A manual tool changer has to go on a robot's flange, but their screw patterns differ. Design the piece between them. Angles count from the flange's pin.

- Robot side, ISO 9409-1-50-4-M6: recess 31.5 mm, 6 mm deep; four M6 on 50 mm at 45°; a 6 mm pin 25 mm from the centre
- Changer side: flat foot, 106 mm across; four M6 screws on 80 mm at 0°, from the changer's side; two slip-fit holes for 6 mm pins, 7 mm deep, on 56 mm at ±90°
- Bending moment up to 120 N m, the wrist's peak
- Its weight comes off a 20 kg payload
- The torch must return to its place after refitting
- Spatter nearby
- 4 a year

Weight and a true fit lead to a turned disc of 6061-T6. At 100 × 14 mm it weighs 0.3 kg; in steel it would be nearly 0.9.

The thickness comes from the screws. Their heads sink 7 mm, below the changer's foot, and 7 mm remain to clamp. The changer's own screws go into M6 threads right through the disc. 120 N m across the 80 mm circle is about 1.5 kN on one screw, which 10 mm of engaged aluminium thread bears easily.

A spigot of 31.45 mm, 5 mm long, centres the disc in the flange's recess and stays 1 mm off its floor. A reamed hole for the flange's pin sets the angle. On the other face two reamed holes, 6 mm deep, hold a dowel and a diamond pin, both 12 mm long, which stand out 6 mm into the changer's holes. The outline is turned, and the holes on the changer's face are finished on the mill.

The part in build123d (millimetres):

```python
"""Tool adapter."""

import math
from collections import namedtuple
from build123d import *

def sin(angle):
    return math.sin(math.radians(angle))


def cos(angle):
    return math.cos(math.radians(angle))


def face(way, level=0):
    """The plane at that coordinate, looking along way ("+X" to "-Z")."""
    axis = "XYZ".index(way[1])
    normal = [(way[0] == "+") * 2 - 1 if k == axis else 0 for k in range(3)]
    return Plane([level * (k == axis) for k in range(3)], x_dir=(0, 1, 0) if axis == 0 else (1, 0, 0), z_dir=normal)


def on(way, level, points=((0, 0),)):
    """Places on a face; each point gives the two other coordinates in the order x, y, z."""
    plane, axis = face(way), "XYZ".index(way[1])
    return [Plane((*p[:axis], level, *p[axis:]), x_dir=plane.x_dir, z_dir=plane.z_dir).location for p in points]


def circle(pcd, count, start=0, centre=(0, 0)):
    """A bolt circle; count may be a list of angles."""
    angles = [start + k * 360 / count for k in range(count)] if isinstance(count, int) else count
    return [(centre[0] + pcd / 2 * cos(a), centre[1] + pcd / 2 * sin(a)) for a in angles]


LEAD_IN = 0.5
SLIP = 0.05
ADAPTER_T = 14
CHANGER_PCD = 80
CHANGER_DOWELS = circle(56, 2, 90)
PITCH = {3: 0.5, 4: 0.7, 5: 0.8, 6: 1, 8: 1.25, 10: 1.5, 12: 1.75, 16: 2, 20: 2.5, 24: 3}
CLEAR = {3: 3.4, 4: 4.5, 5: 5.5, 6: 6.6, 8: 9, 10: 11, 12: 13.5, 16: 17.5, 20: 22, 24: 25}
HEAD = {3: 5.5, 4: 7, 5: 8.5, 6: 10, 8: 13, 10: 16, 12: 18, 16: 24, 20: 30}
Cut = namedtuple("Cut", "kind places d depth more")


def spun(profile, places=(Location(),), mode=Mode.ADD):
    """A profile of (diameter, z) revolved about the z axis of each place."""
    solid = Solid.revolve(Face(Wire.make_polygon([(d / 2, 0, z) for d, z in profile])), 360, Axis.Z)
    add([solid.moved(place) for place in places], mode=mode)


def ring(bore, d, z0, z1):
    return [(bore, z0), (d, z0), (d, z1), (bore, z1)]


def keep_blank(piece):
    if not hasattr(piece, "cuts"):
        piece.blank, piece.cuts = piece.part, []


def noted(piece, *cut):
    """Keeps the blank as it comes to the machine, and the list of what is cut from it."""
    keep_blank(piece)
    piece.cuts.append(Cut(*cut))


def drill(piece, places, d, depth, kind="drill", point=0.18):
    noted(piece, kind, places, d, depth, None)
    spun([(0, 0), (d, 0), (d, -depth), (0, -depth - point * d)], places, Mode.SUBTRACT)


def ream(piece, places, d, depth, point=0.18):
    noted(piece, "ream", places, d, depth, None)
    spun([(0, 0), (d, 0), (d, -depth - 1), (0, -depth - 1 - point * d)], places, Mode.SUBTRACT)


def tap(piece, places, d, depth):
    """A thread at its major diameter, over a core hole that is three pitches deeper."""
    noted(piece, "tap", places, d, depth, None)
    core, floor = d - PITCH[d], -depth - 3 * PITCH[d]
    spun([(0, 0), (d, 0), (d, -depth), (core, -depth), (core, floor), (0, floor - 0.18 * core)], places, Mode.SUBTRACT)


def recess(piece, places, d, depth, opening=0):
    """A round pocket or spot face; opening is the hole that is there already."""
    noted(piece, "recess", places, d, depth, opening)
    spun(ring(0, d, -depth, 0), places, Mode.SUBTRACT)


def counterbore(piece, places, d, sink, depth):
    """Clearance hole and head room for a socket screw of size d."""
    drill(piece, places, CLEAR[d], depth)
    recess(piece, places, HEAD[d] + 1, sink, CLEAR[d])


def done(piece, **stock):
    """The finished shape, which carries its blank, its cuts and the sizes of its stock."""
    part = piece.part
    part.blank, part.cuts, part.stock = getattr(piece, "blank", None), getattr(piece, "cuts", []), stock
    return part


def turned(outside, inside=()):
    """Revolves a turned piece; both profiles are (diameter, z) with z rising."""
    spun([*outside, *(inside[::-1] or [(0, outside[-1][1]), (0, outside[0][1])])])
    return {"outside": outside, "inside": list(inside)}


def barrel(d, z0, z1, edge=LEAD_IN):
    return [(d - 2 * edge, z0), (d, z0 + edge), (d, z1 - edge), (d - 2 * edge, z1)]


with BuildPart() as adapter:
    stock = turned([(30.5, -5), (31.5 - SLIP, -4.5), (31.5 - SLIP, 0), *barrel(100, 0, ADAPTER_T, 1)])
    ream(adapter, on("-Z", 0, [(25, 0)]), 6, 8)
    counterbore(adapter, on("+Z", ADAPTER_T, circle(50, 4, 45)), 6, 7, ADAPTER_T + 0.5)
    tap(adapter, on("+Z", ADAPTER_T, circle(CHANGER_PCD, 4)), 6, ADAPTER_T + 2)
    ream(adapter, on("+Z", ADAPTER_T, CHANGER_DOWELS), 6, 6)

result = done(adapter, **stock, first=-1)
```
